Four electronic units need a common mount on the 1 mm floor of a rover's sealed box. Seen from the mount's centre, their M4 fixing points are: computer (480 g, 15 W) at x −141 and 1, y ±42; inertial sensor (25 g) at x −124 and −76, y 85; two converters (110 g each) at x 53 and 127, y ±50. Their flanges are 3 mm thick, and the tallest unit stands 44 mm high. The deck is 90 mm above the floor, and the free floor is 550 × 300 mm. The rover jolts over stones, and a unit must come out from above with one tool. Yearly need: two.

Units that unscrew from above need captive threads, and these need room below. I bend 1.5 mm 5052-H32 into a hat section: a 320 mm wide top, 14 mm high, on two 22 mm feet, 230 mm long. Four straight bends need no special tool.

Ten 5.4 mm holes take M4 clinch nuts from beneath. An M4 × 8 screw passes a 3 mm flange and the sheet and ends 3.5 mm under it. The top leaves 12.5 mm inside, so nothing touches the floor.

Six 4.1 mm holes in the feet take closed-end blind rivets through the floor, so that the box stays sealed. The units weigh 0.73 kg together and the tray 0.35 kg; at an assumed 10 g that is 106 N, or 18 N a rivet. The aluminium also leads the computer's heat down into the floor. With the computer on, 32 mm of height remains under the deck for leads.

CAD program (CadQuery, mm):

```python
"""Computer tray."""

import cadquery as cq

SHEET_T = 1.5
BLIND_HOLE = 4.1
TRAY_X = 160
TRAY_L = 230
TRAY_H = 14
TRAY_FOOT = 22
TRAY_RIVETS = [(i * (TRAY_X + 13), y) for i in (-1, 1) for y in (-95, 0, 95)]
EAR_OUT = 6
COMPUTER, COMPUTER_AT = (130, 100, 44), (-70, 0)  # size, and place on the tray
INERTIAL, INERTIAL_AT = (36, 30, 14), (-100, 85)
CONVERTER, CONVERTER_AT = (62, 50, 24), [(90, 50), (90, -50)]
CLINCH = {4: (5.4, 7.9, 2)}  # shank, body, height


def ears(size, at=(0, 0), four=False):
    """The mounting holes of a bought unit."""
    ys = (8 - size[1] / 2, size[1] / 2 - 8) if four else (0,)
    return [(at[0] + i * (size[0] / 2 + EAR_OUT), at[1] + y) for i in (-1, 1) for y in ys]


def hat(half, height, foot):
    """Section of a hat that stands on z = 0: half its width and its height, both outside."""
    t = SHEET_T
    return (
        cq.Workplane("XZ")
        .moveTo(0, height)
        .lineTo(half - 2 * t, height)
        .tangentArcPoint((2 * t, -2 * t))
        .lineTo(half, 2 * t)
        .tangentArcPoint((t, -t))
        .lineTo(half + foot, t)
        .lineTo(half + foot, 0)
        .lineTo(half + t, 0)
        .tangentArcPoint((-2 * t, 2 * t))
        .lineTo(half - t, height - 2 * t)
        .tangentArcPoint((-t, t))
        .lineTo(0, height - t)
        .mirrorY()
    )


COMPUTER_TRAY_NUTS = ears(COMPUTER, COMPUTER_AT, True) + ears(INERTIAL, INERTIAL_AT) + [p for at in CONVERTER_AT for p in ears(CONVERTER, at)]

rivet_holes = cq.Workplane("XY").pushPoints(TRAY_RIVETS).circle(BLIND_HOLE / 2).extrude(TRAY_H)
nut_holes = cq.Workplane("XY").pushPoints(COMPUTER_TRAY_NUTS).circle(CLINCH[4][0] / 2).extrude(TRAY_H)

tray = hat(TRAY_X, TRAY_H, TRAY_FOOT).extrude(TRAY_L / 2, both=True).cut(rivet_holes).cut(nut_holes)

result = tray
```
